A rubber track is tensioned by moving its front idler. The idler's hub needs a carrier that slides in the open end of the track beam.

Positions are from the beam's open end and its centreline.
- Inside, the beam is 32 mm wide and 72 mm high, with 2 mm corners. It is stock tube and varies a little.
- Wear strips 1.2 mm thick will be welded to the carrier's top and one side.
- The hub is 38 mm across and 52 mm long, and is welded in crosswise. Its axis is 135 mm ahead and 9 mm up. From there it moves 15 mm forward and 40 mm back.
- A wheel hub crosses the beam, starting 186 mm inside.
- A screw pushes on a lug that is welded on the carrier's top, 60 mm above the centreline.
- The idler is pushed back with up to 5 kN, and up with 1.4 kN over a kerb.
- Mud and water get in.

Quantity: 600 a year.

Box tube of 30 × 70 × 3 mm, in S235, nearly fits the beam as it comes. With the strips on, 0.8 mm of play is left each way, which takes up paint and the usual scatter of both tubes. It doesn't cover all that EN 10219 allows: at 1%, the two heights alone may close the gap by 0.8 + 0.7 = 1.5 mm. Thinner strips wouldn't save that case, as only 2 − 1.5 = 0.5 mm would be left for strip, paint and play together. So the order asks for tubes that leave at least 0.3 mm of play each way with the strips on. Both are measured at each delivery, before any is sawn, and go back if they leave less. Its 4.5 mm corners clear the beam's.

The length is 304 mm. At the working position 142 mm lies inside the beam. Fully forward there are still 127 mm to guide it, and fully back its end stops 4 mm short of the wheel hub.

The screw pushes 51 mm above the idler, so 5 kN gives 255 N m. A kerb bends the tube the other way, with 1.4 kN × 150 mm = 210 N m. The larger of the two gives 255,000 / 9,000 = 28 MPa.

The tube is sawn square. The only other work is a 38.2 mm hole milled through both walls in one pass, so that the hub lies square. It is 27 mm from the front end, which leaves 8 mm of wall ahead of the hub for the weld.

The part in CadQuery (millimetres):

```python
"""Slider, at its working position. The front points to -x, and the beam's open end is at x = -338.

y = z = 0 is the tube's own centreline, which lies 0.6 below the beam's to make room for the upper strip.
"""

import cadquery as cq

TUBE_CORNER = 1.5  # outside radius of box tube, in walls
IDLER_AT = (-473, 112)
HUB_D = 38
BEAM_Z = 103
SLIDER, SLIDER_X = (30, 70, 3), (-500, -196)
WEAR_STRIP = (178, 18, 1.2)  # on the slider's top and inner side: 0.8 of play is left in the beam
SLIDER_Z = BEAM_Z - WEAR_STRIP[2] / 2


def box_tube(size, x0, x1):
    """Box tube along x."""
    w, h, wall = size
    section = cq.Workplane("YZ", origin=(x0, 0, 0))
    outside = section.rect(w, h).extrude(x1 - x0).edges("|X").fillet(TUBE_CORNER * wall)
    inside = (
        section.rect(w - 2 * wall, h - 2 * wall)
        .extrude(x1 - x0)
        .edges("|X")
        .fillet((TUBE_CORNER - 1) * wall)
    )
    return outside.cut(inside)


hole = (
    cq.Workplane("XZ", origin=(IDLER_AT[0], 0, IDLER_AT[1] - SLIDER_Z))
    .circle((HUB_D + 0.2) / 2)
    .extrude(SLIDER[0], both=True)
)

result = box_tube(SLIDER, *SLIDER_X).cut(hole)
```
